Between the base segment and the tip of a robotic thumb, this segment curls by 60° and carries a soft pad on its inner face. From the curl axis as datum, z toward the tip and x toward the pad, it stands between two walls 16.8 mm apart, held from outside by 7 mm trunnions that end 7.3 mm from the middle plane, while a fixed anchor 5 mm wide at x −2.5, z 1.5 sends a 2.5 mm link through the segment to the tip, together with a sensor lead. The tip hinges at z 34 on a 2 mm pin, its ears 12 mm apart and 3.6 mm in radius, and a second 2.5 mm link curls the segment with up to 310 N on a 2 mm pin at x −6.9, y 4.3, z −4; the base segment's cover ends in a beak that closes over this pin and its lever, with a hollow that is open to the walls up to 7.8 mm from the curl axis, and 16.2 mm wide from there to 10.5 mm; 400 a year.

A fixed anchor stands in the middle of the joint, so no axle can run through. The segment is a channel, 6 mm wide inside, that straddles the anchor and leaves room for link and lead. It is 16.6 mm wide, 0.1 mm short of the walls on each side.

Shallow 7 mm pilots, 1 mm deep, take the trunnions, and M2.5 threads behind them hold the screws. The pilots' slight play lets both trunnions line up in their bores.

Behind the axis a forked lever holds the curl link's pin. To turn under the beak it is narrowed to 14 mm from x −5 back, and ends 10.1 mm from the axis; its root, at full width, stays within 7.6 mm. Its cheeks are 1.4 mm thick at the pin. The link sits off-centre, so the nearer cheek takes about 274 N: 274 / (2 × 1.4) = 98 MPa, well within 7075.

The far end is a hollow knuckle of 4.9 mm radius and 11.8 mm width that fills the tip's socket and keeps the joint closed. From z 16 on, the front is stepped back at the sides, so that the pad can wrap round it.

The part in CadQuery (millimetres):

```python
"""Thumb middle segment."""

import cadquery as cq
from math import acos, asin, atan2, cos, dist, pi, radians, sin, sqrt, tan

PIN_SEAT = 2  # the smallest reamer, so the hinges take oversize pins
PLAY = 0.02  # of a pin or sleeve in the hole that runs on it; the running pins are greased
M25 = 2.5
FORK_GAP = 2.6
EYE_R = 2.1
LINK_EYE = 1.85
TIP_LEVER = (4.4, 70)
TIP_KNUCKLE = 4.9
TIP_TONGUE = 5.9
TIP_EAR = 3.6
TIP_LIP = 0.2
TIP_BRIM = -2.4
HOOD_WALL = 0.85
CUTTER_R = 1.55
BACK_R = 4
SEAM = 0.3
CHANNEL = 6
CORE_X = 6.8
PAD_X = 9
SKIRT_X = 3
SKIRT = 1.6
THUMB_MIDDLE_L = 34
THUMB_DRIVE = (-2, 4.3, 21.5)
THUMB_MIDDLE_HUB = 4.7
THUMB_HALF = 8.3
THUMB_BACK = 6.8
THUMB_PAD_Z = 16
THUMB_LEVER = (8, -120)
TRUNNION_D = 7
TRUNNION_PILOT = 1
THUMB_SIDE_HOLE = ((-1.6, 10.3), 1.5)
FAR = 60  # well outside a piece


def polar(radius, angle, start=(0, 0)):
    return start[0] + radius * sin(radians(angle)), start[1] + radius * cos(radians(angle))


def joined(workplane, bends):
    """A closed wire from (start, middle, end) arcs and (point,) corners, with lines between them."""
    at = bends[0][0]
    path = workplane.moveTo(at.x, at.y)
    for bend in bends:
        if (bend[0] - at).Length > 1e-6:
            path = path.lineTo(bend[0].x, bend[0].y)
        if len(bend) == 3:
            path = path.threePointArc(bend[1], bend[2])
        at = bend[-1]
    return path.close()


def outline(*corners):
    """A polygon; a third number rounds that corner."""
    points, bends = [cq.Vector(c[0], c[1]) for c in corners], []
    for k, (corner, p) in enumerate(zip(corners, points)):
        if len(corner) == 2 or not corner[2]:
            bends.append((p,))
            continue
        u, v = (points[k - 1] - p).normalized(), (points[(k + 1) % len(points)] - p).normalized()
        half, r = acos(u.dot(v)) / 2, corner[2]
        bends.append((p + u * (r / tan(half)), p + (u + v).normalized() * (r / sin(half) - r), p + v * (r / tan(half))))
    return bends


def both_sides(*corners):
    """A polygon that is symmetric about its first axis."""
    return outline(*corners, *[(c[0], -c[1], *c[2:]) for c in reversed(corners)])


def oblong(u0, u1, v0, v1, r=0):
    return outline((u0, v0, r), (u1, v0, r), (u1, v1, r), (u0, v1, r))


def lever(*hubs):
    """The outline laid anticlockwise round hubs (u, v, radius); a negative radius is a hollow, 0 a corner."""
    normals = [
        atan2(b[1] - a[1], b[0] - a[0]) - pi / 2 + asin((a[2] - b[2]) / dist(a[:2], b[:2]))
        for a, b in zip(hubs, hubs[1:] + hubs[:1])
    ]
    bends = []
    for k, (u, v, r) in enumerate(hubs):
        start = normals[k - 1]
        sweep = (normals[k] - start) % (2 * pi) if r > 0 else -((start - normals[k]) % (2 * pi))
        bends.append(tuple(
            cq.Vector(u + r * cos(start + sweep * t), v + r * sin(start + sweep * t))
            for t in ((0, 0.5, 1) if r else (0,))
        ))
    return bends


def along_x(bends, a, b):
    """Extrudes an outline in (y, z)."""
    return joined(cq.Workplane("YZ", origin=(a, 0, 0)), bends).extrude(b - a)


def along_y(bends, a, b):
    """Extrudes an outline in (x, z)."""
    return joined(cq.Workplane("XZ", origin=(0, b, 0)), bends).extrude(b - a)


def cheeks(bends, inner, outer):
    """Extrudes an outline in (x, z) on both sides of the middle plane."""
    return along_y(bends, inner, outer).union(along_y(bends, -outer, -inner))


def cross_hole(point, d):
    return cq.Workplane("XZ", origin=(0, FAR, 0)).moveTo(*point).circle(d / 2).extrude(2 * FAR)


def segment_section(z, back, half):
    return joined(cq.Workplane("XY", origin=(0, 0, z)), both_sides((PAD_X + 2, half), (-back, half, BACK_R))).val()


def mitre(x):
    """How far from the tip hinge both segments stop short, at x toward the pads, so that it can close."""
    return x / tan(radians(TIP_LEVER[1])) + SEAM


def ear_root(z=0):
    """The middle of the round between an ear and the seam across the back."""
    drop = TIP_LIP - SEAM + CUTTER_R
    return -sqrt((TIP_EAR + CUTTER_R + PLAY) ** 2 - drop**2), z - drop


pin, wall = polar(*THUMB_LEVER), THUMB_DRIVE[1] + FORK_GAP / 2
length = THUMB_MIDDLE_L

segment = cq.Workplane(obj=cq.Solid.makeLoft([
    segment_section(4, THUMB_BACK, THUMB_HALF),
    segment_section(length, THUMB_BACK - 0.5, THUMB_HALF),
]))
segment = segment.intersect(along_y(
    outline((-FAR, 7), (-4, 7), (-4, 0), (THUMB_MIDDLE_HUB, 0), (THUMB_MIDDLE_HUB, 6), (CORE_X, 12), (CORE_X, FAR), (-FAR, FAR)),
    -FAR, FAR,
))
segment = segment.union(along_y(
    lever((0, 0, THUMB_MIDDLE_HUB), (THUMB_MIDDLE_HUB, 6, 0), (-3, 6, 0), (*pin, EYE_R)),
    -THUMB_HALF, THUMB_HALF,
))

# The far end is a hollow knuckle, which keeps the joint closed as the next segment's fork rolls over it
radius, angle = TIP_LEVER
r, seam = TIP_KNUCKLE, length - TIP_LIP
notch, closed = LINK_EYE + 0.45, polar(radius, 180 - angle, (0, length))
hub, flank = radius - notch - 0.05, SEAM + CUTTER_R
segment = segment.cut(along_y(
    lever((0, length, TIP_EAR + SEAM), (*closed, notch), (12, length, 0), (12, length + 12, 0), (-12, length + 12, 0),
          (-12, seam, 0), (*ear_root(length), SEAM - CUTTER_R)),
    -FAR, FAR,
))
knuckle = along_y(
    outline((-r, length - 7), (CORE_X, length - 7), (CORE_X, length + r), (-r, length + r, r)),
    -TIP_TONGUE, TIP_TONGUE,
).edges("%CIRCLE").fillet(CUTTER_R)
segment = segment.union(knuckle)
segment = segment.cut(along_y(
    lever((12, length - mitre(12), 0), (12, length + 12, 0), (SEAM, length + 12, 0),
          (flank, length + sqrt((hub + CUTTER_R + PLAY) ** 2 - flank**2), CUTTER_R), (0, length, -hub), (*closed, notch),
          (CORE_X, length - mitre(CORE_X), 0)),
    -FAR, FAR,
))
segment = segment.cut(along_y(oblong(TIP_BRIM, FAR, length - 10, length + 12), -CHANNEL / 2, CHANNEL / 2))
hollow = joined(
    cq.Workplane("XY", origin=(0, 0, length)),
    both_sides((r - HOOD_WALL, CHANNEL / 2 - PLAY, 2.1), (0, CHANNEL / 2 - PLAY)),
).revolve(360, (0, 0), (0, 1))
segment = segment.cut(hollow)

# Pad seat
segment = segment.cut(along_y(oblong(CORE_X, FAR, THUMB_PAD_Z, FAR), -FAR, FAR))
segment = segment.cut(cheeks(oblong(SKIRT_X, FAR, THUMB_PAD_Z, FAR, 1.6), THUMB_HALF - SKIRT, FAR))

segment = segment.cut(along_x(oblong(-wall, wall, -FAR, 7, 1.6), -FAR, -4))  # for the curl link
segment = segment.cut(along_x(oblong(-wall, wall, -FAR, -3.5, 1.6), -FAR, FAR))
segment = segment.cut(cheeks(oblong(-FAR, -THUMB_MIDDLE_HUB - 0.3, -FAR, 5), 7, FAR))  # under the cover's beak
segment = segment.cut(along_x(oblong(-CHANNEL / 2, CHANNEL / 2, -FAR, length - 1.3, 2.6), -5.1, FAR))

# pilots, whose play lets the two trunnions line up
pilot = (
    cq.Workplane("XZ", origin=(0, FAR, 0))
    .circle((TRUNNION_D + PLAY) / 2)
    .extrude(FAR - (THUMB_HALF - TRUNNION_PILOT))
)
segment = segment.cut(pilot).cut(pilot.mirror("XZ"))

result = (
    segment
    .cut(cross_hole((0, 0), M25))
    .cut(cross_hole(*THUMB_SIDE_HOLE))
    .cut(cross_hole(pin, PIN_SEAT))
    .cut(cross_hole((0, length), PIN_SEAT))
)
```
